On the left of a robot's cabin an upper and a lower door turn on one pin between them. This bracket holds that pin, and a second one that stops the doors when open.
- Datum: the axis of the post that carries it, at mid-height between the doors. x is outward, y backward.
- The post's front face is at y -8. M4 screws come through it from behind at x 0, z 22 and 38, with 4 mm of length left over.
- Hinge pin: 8 mm m6 dowel at (28.2, -40). Stop pin: 5 mm m6 dowel at (15, -35.2).
- Between the doors' bushes there is room for z ±2.3.
- Other room: x -7 to 50, y back from -55. Within it, the doors' skins begin at z ±1.25 and pass 8.9 mm from the hinge pin's axis as they turn, and the cargo liner's flange fills x up to -0.3 from y -49 to -46.
- A 50 N push on an open door, 200 mm from its hinge, gives 10 N m.
- 2,000 a year.

The stop pin is 14 mm from the hinge pin, so 10 N m puts 714 N on it. The 4.6 mm between the bushes leaves room for 4 mm of metal, so I take steel, S355MC, about three times as stiff as aluminium.

One bend makes an angle: a flange up the post's face, tapped M4 for the two screws, and a level tongue forward to the pins. The tongue is weakest at the stop pin, where it is 13.6 wide less the 5 mm hole. That leaves a section modulus of about 100 mm³, and 10 N m gives 100 MPa, against a yield of 355.

The flange is weaker, and decides the grade. The same 10 N m twists it between the bend and the lower screw, where it is 14.5 wide and 4 thick: about 156 MPa of shear. S235 yields at 136 in shear, which the flange would reach at 8.7 N m. S355MC stands 205, or 13 N m, and takes this bend in 4 mm just as well.

The dowels must sit tight without adhesive, so their holes are cut small and reamed to 7.97 and 4.97. They are in one face, which keeps the stop angle independent of the bend. Zinc plating follows, with the seats masked.

The model, in build123d:

```python
"""Left hinge bracket. Origin: on the cabin's axis, at mid-height between the doors. The post's axis is at x -171.8, y -145, and outward is -x."""

import math
from functools import cache
from build123d import *

DOOR_Z = 558
POST = 16
FRONT_POST = (171.8, -145)
HINGE_SCREW_ZS = (580, 596)
PIVOT_X = 200
PIVOT_Y = -185
HINGE_T = 4.0  # S355MC: in S235 the flange would yield under the open door
STOP_PIN_R = 14
STOP_PIN_ANGLE = 160
MIDDLE_PIN_SEAT = 7.97
STOP_PIN_SEAT = 4.97


def outline(corners, grow=0.0, plane=Plane.XY):
    """A face through corners (u, v, radius), grown all round."""
    points = [Vector(c[0], c[1]) for c in corners]
    hand = math.copysign(1, sum(a.cross(b).Z for a, b in zip(points, points[1:] + points[:1])))
    turns = []
    for k, p in enumerate(points):
        a, b = (p - points[k - 1]).normalized(), (points[(k + 1) % len(points)] - p).normalized()
        turn = math.atan2(a.cross(b).Z, a.dot(b))
        p = p + Vector(a.Y + b.Y, -a.X - b.X) * (hand * grow / (1 + a.dot(b)))
        r = corners[k][2] if len(corners[k]) > 2 else 0
        r = r and max(r + grow * hand * math.copysign(1, turn), 0.4)
        lead = r * math.tan(abs(turn) / 2)
        turns.append((p - a * lead, p + (b - a).normalized() * (r / math.cos(turn / 2) - r) if r else None, p + b * lead))
    edges = []
    for (start, middle, end), after in zip(turns, turns[1:] + turns[:1]):
        if middle is not None:
            edges.append(Edge.make_three_point_arc(start, middle, end))
        if (after[0] - end).length > 1e-6:
            edges.append(Edge.make_line(end, after[0]))
    face = Face(Wire(edges))
    return plane * (face if hand > 0 else -face)


def across(axis, at):
    """The sketch plane square to an axis: (y, z) across X, (x, z) across Y, (x, y) across Z."""
    return {"X": Plane.YZ.offset(at), "Y": Plane.XZ.offset(-at), "Z": Plane.XY.offset(at)}[axis]


def prism(corners, axis, start, end, grow=0.0, draft=0.0):
    """An outline drawn along an axis from start to end; with draft it narrows on the way."""
    with BuildPart() as body:
        first = outline(corners, grow, across(axis, start))
        if draft:
            loft([first, outline(corners, grow - abs(end - start) * slope(draft), across(axis, end))], ruled=True)
        else:
            extrude(first, end - start, dir=getattr(Axis, axis).direction)
    return body.part


def rod(d, start, way, length, draft=0.0):
    """A round bar from start; with draft it narrows on the way."""
    plane = Plane(start, z_dir=way)
    return Solid.make_cone(d / 2, d / 2 - length * slope(draft), length, plane) if draft else Solid.make_cylinder(d / 2, length, plane)


def slope(degrees):
    return math.tan(math.radians(degrees))


def drills(spots, d, axis="Z", start=-20, end=900):
    """Round holes along an axis, at spots in its sketch plane."""
    way = getattr(Axis, axis).direction
    return [rod(d, across(axis, start).from_local_coords((u, v, 0)), way, end - start) for u, v in spots]


def strip(path, t, r):
    """The section of sheet of thickness t bent along a centre line, with inner radius r."""
    points, sides = [Vector(*p) for p in path], ([], [])
    for k, p in enumerate(points):
        a = (p - points[k - 1] if k else points[1] - p).normalized()
        b = (points[k + 1] - p).normalized() if k < len(points) - 1 else a
        shift, turn = Vector(-a.Y - b.Y, a.X + b.X) * (t / 2 / (1 + a.dot(b))), a.cross(b).Z
        for side, s in zip(sides, (1, -1)):
            side.append(((p + shift * s).X, (p + shift * s).Y, abs(turn) > 1e-6 and (r if turn * s > 0 else r + t)))
    return sides[0] + sides[1][::-1]


def from_pivot(reach, aside, angle):
    return tuple(Vector(PIVOT_X, PIVOT_Y) + Vector(reach, aside).rotate(Axis.Z, angle))[:2]


STOP_PIN = from_pivot(STOP_PIN_R, 0, STOP_PIN_ANGLE)


@cache
def make_right_hinge_bracket():
    """The right bracket, which is mirrored below to make the left one. Same origin, but outward is +x."""
    face, x0, x1 = FRONT_POST[1] - POST / 2, FRONT_POST[0] - POST / 2 + 1.5, FRONT_POST[0] + POST / 2
    tongue = [(x0, face + 1), (x0, -181, 6), (206.5, -195.5, 7), (208.5, -180.5, 7), (186, -174, 6), (x1, -165, 6), (x1, face + 1)]
    with BuildPart() as bracket:
        add(prism(strip([(-200, 0), (face - HINGE_T / 2, 0), (face - HINGE_T / 2, HINGE_SCREW_ZS[1] - DOOR_Z + 9)], HINGE_T, HINGE_T), "X", 160, 215))
        add(prism(tongue, "Z", -10, 60), mode=Mode.INTERSECT)
        add(drills([(PIVOT_X, PIVOT_Y)], MIDDLE_PIN_SEAT) + drills([STOP_PIN], STOP_PIN_SEAT), mode=Mode.SUBTRACT)
        add(drills([(FRONT_POST[0], z - DOOR_Z) for z in HINGE_SCREW_ZS], 4, "Y", -165, -150), mode=Mode.SUBTRACT)  # tapped M4
    return bracket.part


shape = make_right_hinge_bracket()

with BuildPart() as body:
    add(shape.mirror(Plane.YZ))

result = body.part
```
